This is the motor's outer shell and the return path for its magnets. Measure Z from the flange's seat toward the tail; sizes in mm.

- Flange: matches a 58×30.3 seat with four 3.5 screws on 48×20, and squeezes a 1.5 gasket of the same outline to 1.15. Two 2.4 wires leave at Y 23.2.
- Magnets: two arcs of 17.95 outer radius, centred on ±Y, Z 9.8 to 51.8. They must not slide tailward.
- Armature: its core is 24.4 across from Z 14.5 to 48.5, needing 0.5 of air all round.
- Two wire clips of 1.2 lie against the ±X walls from Z 5.7 and must not come out.
- Tail bush: a 9 mm sphere centred at Z 61.9, free to align itself. Behind it a 5.5×0.8 thrust pad has its front face at Z 68.2 and takes 360 N.

The magnets send 370 µWb through the armature; half returns on each side, spread over some 60 mm of length. Width limit 32. Splashes. 40,000 a year.

Flux sets the wall. Each side carries 185 µWb; through 2 mm of steel over 60 mm of length that is 1.5 T. At 1.5 mm it would be 2.1 T, and the steel would saturate. So the can is deep drawn from 2 mm DC01 and zinc plated.

The section is a 40 mm circle with two flats 29.4 mm apart. The curved sides back the magnets. The flats keep the motor slim and still clear the armature by 0.5 mm.

The tail is drawn into a pocket of 7.2 mm bore. Its rounded mouth is the seat on which the spherical bush swivels, and its floor backs the thrust pad.

A dent in each curved side, 1.8 mm deep, stops a magnet at Z 51.8. Each flat is staked 0.5 mm inward at Z 5, after the clips are in, to lock them. The flange has four 4 mm holes and an 8.6 × 4.6 mm slot for the wires.

Along the two flats the gasket is not squeezed as asked. The bend into the flange has an inner radius of 0.8 + 2 = 2.8 mm, which ends 12.7 + 2.8 = 15.5 mm from the middle, but the flange's edge is at 15.15 mm. So the gasket is squeezed to 1.17 mm at that edge and less further in, and within 14.1 mm of the middle the steel does not touch it. A bead of polyurethane sealant must be laid between gasket and flange along each flat, to keep splashes out.

The model, in FreeCAD:

```python
"""Can. Its flange's seat lies at Z = CAN_START, so Z here is 45 more than in the brief."""

import math

import FreeCAD as App
import Part
from FreeCAD import Vector

FLANGE_W = 30.3
FLANGE_L = 58
FLANGE_R = 4
CAN_START = 45
SCREW_PATTERN = (20, 48)
EMBOSS_SLOPE = 45
CAN_R, CAN_W, CAN_CORNER, CAN_ROOT = 20, 29.4, 3.2, 0.8
CAN_T = 2  # the wall is the magnets' yoke: each flat carries half of a pole's flux
CAN_END, POCKET_END, POCKET_D = 109.6, 116, 7.2
DENT_R, DENT_DEPTH, DENT_START, DENT_EDGE = 3, 1.8, 98.35, CAN_ROOT + CAN_T  # a dent in each curved side stops a magnet
STAKE, STAKE_DEPTH, STAKE_AT = (4.4, 2), 0.5, 50  # a stake in each flat keeps a magnet clip in
CAN_HOLE_D = 4
LEAD_Y = 23.2
LEAD_HOLE = (8.6, 4.6)


def outline(points):
    """A polygon (x, z) with square corners; a third number in a point is the radius of that corner."""
    flat = [Vector(p[0], 0, p[1]) for p in points]
    arcs, ends = [], []
    for i, p in enumerate(points):
        corner = flat[i]
        if len(p) > 2:
            radius = p[2]
            back = (flat[i - 1] - corner).normalize()
            ahead = (flat[(i + 1) % len(flat)] - corner).normalize()
            start, end = corner + back * radius, corner + ahead * radius
            middle = corner + (back + ahead) * (radius * (1 - math.sqrt(0.5)))
            arcs.append(Part.Arc(start, middle, end).toShape())
            ends.append((start, end))
        else:
            arcs.append(None)
            ends.append((corner, corner))
    edges = []
    for i, arc in enumerate(arcs):
        if arc:
            edges.append(arc)
        edges.append(Part.LineSegment(ends[i][1], ends[(i + 1) % len(ends)][0]).toShape())
    return Part.Face(Part.Wire(edges))


def turned(points):
    """The body of revolution about Z of a half section (radius, z)."""
    return outline(points).revolve(Vector(0, 0, 0), Vector(0, 0, 1), 360)


def oval(r, width, corner, z=0):
    """A circle with two flats: the section of the can."""
    x = width / 2
    cx = x - corner
    cy = math.sqrt((r - corner) ** 2 - cx**2)
    ax, ay = cx * r / (r - corner), cy * r / (r - corner)
    half = math.atan2(cy, cx) / 2
    mx, my = cx + corner * math.cos(half), cy + corner * math.sin(half)
    edges = []
    for i in (1, -1):
        edges += [
            Part.LineSegment(Vector(i * x, -i * cy, z), Vector(i * x, i * cy, z)).toShape(),
            Part.Arc(Vector(i * x, i * cy, z), Vector(i * mx, i * my, z), Vector(i * ax, i * ay, z)).toShape(),
            Part.Arc(Vector(i * ax, i * ay, z), Vector(0, i * r, z), Vector(-i * ax, i * ay, z)).toShape(),
            Part.Arc(Vector(-i * ax, i * ay, z), Vector(-i * mx, i * my, z), Vector(-i * x, i * cy, z)).toShape(),
        ]
    return Part.Face(Part.Wire(edges))


def screw_places():
    return [(i * SCREW_PATTERN[0] / 2, j * SCREW_PATTERN[1] / 2) for j in (1, -1) for i in (1, -1)]


def can_form(inset):
    """All that lies within the can's outer face (inset 0) or its inner face (inset CAN_T), on a plate."""
    flange, end, tip = CAN_START + CAN_T - inset, CAN_END - inset, POCKET_END - inset
    plate = Part.makeBox(80, 100, 10, Vector(-40, -50, flange - 10))
    body = oval(CAN_R - inset, CAN_W - 2 * inset, CAN_CORNER - inset, flange).extrude(Vector(0, 0, end - flange))
    form = plate.fuse(body).removeSplitter()
    rim = [e for e in form.Edges if abs(e.CenterOfMass.z - end) < 0.001]
    form = form.makeFillet(CAN_CORNER - 0.2 - inset, rim)
    root = [e for e in form.Edges if abs(e.CenterOfMass.z - flange) < 0.001 and e.Length < 60]
    form = form.makeFillet(CAN_ROOT + inset, root)
    r = POCKET_D / 2 + CAN_T - inset
    pocket = turned([(0, end - 1), (r + 3, end - 1), (r + 3, end), (r, end, CAN_ROOT + inset), (r, tip, CAN_ROOT + CAN_T - inset), (0, tip)])
    form = form.fuse(pocket).removeSplitter()
    r, start, edge = DENT_R + inset, DENT_START - inset, DENT_EDGE - inset
    dent = turned([(0, start), (r, start, CAN_ROOT + inset), (r, end + 0.02, edge), (r + edge + 1, end + 0.02), (r + edge + 1, end + 1), (0, end + 1)])
    dent = dent.translated(Vector(CAN_R + DENT_R - DENT_DEPTH, 0, 0))
    for angle in (90, 270):
        form = form.cut(dent.rotated(Vector(0, 0, 0), Vector(0, 0, 1), angle))
    return form.removeSplitter()


def flange_prism(z, hole, height):
    """The outline and holes that the can's flange and the gasket share."""
    prism = Part.makeBox(FLANGE_W, FLANGE_L, height, Vector(-FLANGE_W / 2, -FLANGE_L / 2, z))
    corners = [e for e in prism.Edges if abs(e.CenterOfMass.z - z - height / 2) < 0.001]
    prism = prism.makeFillet(FLANGE_R, corners)
    for x, y in screw_places():
        prism = prism.cut(Part.makeCylinder(hole / 2, height, Vector(x, y, z)))
    r = LEAD_HOLE[1] / 2
    x = LEAD_HOLE[0] / 2 - r
    low, high = LEAD_Y - r, LEAD_Y + r
    slot = Part.Wire([
        Part.LineSegment(Vector(-x, low, z), Vector(x, low, z)).toShape(),
        Part.Arc(Vector(x, low, z), Vector(x + r, LEAD_Y, z), Vector(x, high, z)).toShape(),
        Part.LineSegment(Vector(x, high, z), Vector(-x, high, z)).toShape(),
        Part.Arc(Vector(-x, high, z), Vector(-x - r, LEAD_Y, z), Vector(-x, low, z)).toShape(),
    ])
    return prism.cut(Part.Face(slot).extrude(Vector(0, 0, height)))


def can_blank():
    """The can before its flats are staked."""
    can = can_form(0).cut(can_form(CAN_T))
    return can.common(flange_prism(CAN_START, CAN_HOLE_D, POCKET_END)).removeSplitter()


def stake(x, way):
    """A stake that narrows from the face at x towards the can's axis."""
    sections = []
    for depth in (0, STAKE_DEPTH):
        slope = depth * math.tan(math.radians(EMBOSS_SLOPE))
        y, z = STAKE[0] / 2 - slope, STAKE[1] / 2 - slope
        corners = [(-y, -z), (y, -z), (y, z), (-y, z), (-y, -z)]
        sections.append(Part.makePolygon([Vector(way * (x - depth), a, STAKE_AT + b) for a, b in corners]))
    return Part.makeLoft(sections, True, True)


can = can_blank()
for way in (1, -1):
    can = can.fuse(stake(CAN_W / 2 - CAN_T, way)).removeSplitter()
    can = can.cut(stake(CAN_W / 2, way)).removeSplitter()

result = can
Part.show(result)
```
